The blower wheel of a mist collector needs a disc that carries its blades and passes the motor's torque to them. The wheel turns at 3,500 rpm with 30.5 N m, and 46 N m at peak. From its axis, twelve aluminium blades stand between radii of 182 and 244.5 mm and are welded on. The aluminium hub has a spigot of 100 mm diameter with a 130 mm shoulder behind it, and is welded on too. The finished wheel must pass a 548 mm opening. Air with traces of oil surrounds it, and the wheel is balanced after welding. The yearly quantity is 80.

Blades and hub are aluminium, so the disc must weld to them. I take 5083 sheet, which keeps useful strength beside a weld. A laser cuts it flat, with no further forming.

The outside diameter is 490 mm. This just covers the blade tips, and leaves 29 mm all round in the 548 mm opening. The bore is 100.2 mm, so the spigot centres the disc with 0.2 mm of play before welding.

At 3,500 rpm the disc's own mass stresses the bore to about 0.825 x 2,660 kg/m³ x (366 rad/s)² x 0.0605 m² = 18 N/mm². The blades add to that, and the disc is 6 mm thick to give their welds a firm root.

CAD program (build123d, mm):

```python
"""Wheel backplate."""

from build123d import *

BAY_W = 800
LENGTH = 3 * BAY_W
WHEEL_D = 490
WHEEL_T = 6
HUB_SPIGOT = 100
SPIGOT_PLAY = 0.2


def holes(places, d, plane=Plane.XY, depth=LENGTH):
    """Holes square to the plane, to that depth on either side of it."""
    with Locations(plane), Locations(*places):
        Cylinder(d / 2, 2 * depth, mode=Mode.SUBTRACT)


d = WHEEL_D
bore = HUB_SPIGOT + SPIGOT_PLAY
height = WHEEL_T
bolts = ()
bolt_d = 0

with BuildPart() as part:
    with BuildSketch():
        Circle(d / 2)
        Circle(bore / 2, mode=Mode.SUBTRACT)
    extrude(amount=height)
    if bolts:
        holes(bolts, bolt_d)

result = part.part
```
